Two motors and their cables at a robot's elbow need a light guard; coordinates are in mm from a point on the forearm axis, x rearward, y towards the motors, z up. One motor, with a 90 mm square flange, runs along y from −30 to 94 at x 0, z −100; the other, with the same flange, runs along x from −64 to 30 at y 72, z 0. The housing's wall, ending at y 128, closes the front from x −101 to −87 and has M5 threads at x −93, z 25 and −112, and a tab with an M5 nut faces rearward at x 64.6, y 62, z 42. A gearbox, 150 mm across round x 0, z −100 and ending at y −30, must stay uncovered below z −34, and so must a connector plate above z 6 as far as y 49; 1,500 a year.

At 1,500 a year a mould pays for a deep, rounded guard that would take many bends and welds in sheet. ABS is light and tough, and this grade resists flame, which suits a cover over motors.

It is a tub 176 mm deep with 3 mm walls, open towards the arm. From rim to end its floor comes in 10 mm, its top 7 mm and its rear 4 mm, so it draws off the core along y. The front is open from x −100, and the openings for gearbox and connector plate both run out to the rim, so neither needs a slide. The closed end has an 18 mm outer edge radius and a 15 mm inner one, which keeps the wall even.

Three 5.5 mm holes take the M5 screws. The one in the rear wall would need a slide, so all three are drilled in a jig.

The model, in build123d:

```python
"""Elbow cover."""

import math
from functools import cache
from build123d import *

SHEET = 2
COVER_WALL = 3
CLEAR = {3: 3.4, 4: 4.5, 5: 5.5, 6: 6.6, 8: 9, 10: 11, 12: 13.5, 16: 18, 20: 22}


def corners(*points):
    """An anticlockwise polygon (u, v, corner radius) as the circles that its outline wraps; hollow corners get a negative radius."""
    circles = []
    for before, here, after in zip(points[-1:] + points[:-1], points, points[1:] + points[:1]):
        p = Vector(here[:2])
        a, b = (p - Vector(before[:2])).normalized(), (Vector(after[:2]) - p).normalized()
        r = math.copysign(here[2] if len(here) > 2 else 0, a.cross(b).Z)
        centre = p + Vector(-a.Y - b.Y, a.X + b.X) * (r / (1 + a.dot(b)))
        circles.append((centre.X, centre.Y, r))
    return circles


def oblong(u0, u1, v0, v1, r=0):
    return corners((u0, v0, r), (u1, v0, r), (u1, v1, r), (u0, v1, r))


COVER_EDGE_R = 18
J3_MOTOR_Y = -30
ELBOW_SIDE_Y = -48
ELBOW_END_Y = 128
WALL_X = (-101, -87)
SLOPE_END_Y = 49
ELBOW_COVER_RIM = corners((70, -170, 50), (70, 79, 22), (-140, 79, 22), (-140, -170, 22))
ELBOW_COVER_END = corners((66, -160, 42), (66, 72, 22), (-140, 72, 22), (-140, -160, 22))
ELBOW_COVER_SCREWS = [(-93, 25), (-93, -112)]
ELBOW_TAB_AT = (62, 42)


def across(x):
    return Plane.YZ.offset(x)


def side(y):
    return Plane.XZ.offset(-y)


def level(z):
    return Plane.XY.offset(z)


PLANES = {"X": across, "Y": side, "Z": level}
WAYS = {"X": Vector(1, 0, 0), "Y": Vector(0, 1, 0), "Z": Vector(0, 0, 1)}


def outline(circles, plane=Plane.XY, grow=0):
    """The face inside a band that is wrapped anticlockwise round circles (u, v, r), set out by grow."""
    circles = [(Vector(u, v), r + grow) for u, v, r in circles]
    if len(circles) == 1:
        return plane * Face(Wire.make_circle(circles[0][1], Plane(circles[0][0])))
    normals, edges = [], []
    for (a, ra), (b, rb) in zip(circles, circles[1:] + circles[:1]):
        normals.append(math.atan2((b - a).Y, (b - a).X) - math.acos((ra - rb) / (b - a).length))
    for k, (centre, r) in enumerate(circles):
        (after, r_after), first, last = circles[(k + 1) % len(circles)], normals[k - 1], normals[k]
        turn = (last - first) % math.tau if r > 0 else -((first - last) % math.tau)
        start, middle, end = (Vector(math.cos(a), math.sin(a)) for a in (first, first + turn / 2, last))
        if r:
            edges.append(Edge.make_three_point_arc(centre + start * r, centre + middle * r, centre + end * r))
        edges.append(Edge.make_line(centre + end * r, after + end * r_after))
    return plane * Face(Wire(edges))


def prism(circles, planes, start, end, grow=0):
    return Solid.extrude(outline(circles, planes(start), grow), planes(end).origin - planes(start).origin)


def tiers(planes, *rows, edges=(0, 0)):
    """A ruled body through rows (height, outline, grow), with the edges of its first and last face rounded."""
    body = Solid.make_loft([outline(circles, planes(h), grow).outer_wire() for h, circles, grow in rows], ruled=True)
    for (h, *_), r in zip((rows[0], rows[-1]), edges):
        if r:
            body = body.fillet(r, [e for e in body.edges() if all(abs(planes(h).to_local_coords(e @ t).Z) < 1e-4 for t in (0, 0.5))])
    return body


def places(axis, height, points, way=1):
    """Locations at points of a plane across an axis; their z looks along the axis, or against it."""
    plane = PLANES[axis](height)
    return [Location(Plane(plane.from_local_coords(p), plane.x_dir, WAYS[axis] * way)) for p in points]


def tub(rim, end, rim_y, end_y, wall=0):
    """A cover's outer body, or with a wall the room inside it."""
    return tiers(side, (rim_y, rim, -wall), (end_y - wall, end, -wall), edges=(0, COVER_EDGE_R - wall))


def on_skin(body, start, way):
    """The place where a line from inside leaves a body; its z looks out of the face."""
    point, normal = max(body.find_intersection_points(Axis(start, way)), key=lambda hit: hit[0].dot(Vector(way)))
    return Location(Plane(point, WAYS["Y"] - normal * normal.Y, normal))


@cache
def elbow_tub(wall=0):
    return tub(ELBOW_COVER_RIM, ELBOW_COVER_END, ELBOW_SIDE_Y + SHEET + 1, ELBOW_END_Y + COVER_WALL, wall)


def elbow_cover_notches():
    """It is open to the front, round the gearbox and at the connector plate."""
    return [prism(oblong(-160, WALL_X[0] + 1, -200, 100), side, -60, 150),
            prism(oblong(-70, J3_MOTOR_Y, -200, -34, 4), across, -160, 90),
            prism(oblong(-70, SLOPE_END_Y + 1, 4, 100, 4), across, -160, 90)]


ELBOW_TAB_SEAT = on_skin(elbow_tub(), (0, *ELBOW_TAB_AT), (1, 0, 0))
ELBOW_END_SEATS = places("Y", ELBOW_END_Y + COVER_WALL, ELBOW_COVER_SCREWS)

with BuildPart() as cover:
    add(elbow_tub())
    add([elbow_tub(COVER_WALL), *elbow_cover_notches()], mode=Mode.SUBTRACT)
    with Locations(ELBOW_TAB_SEAT, *ELBOW_END_SEATS):
        Cylinder(CLEAR[5] / 2, 10, mode=Mode.SUBTRACT)

result = cover.part
```
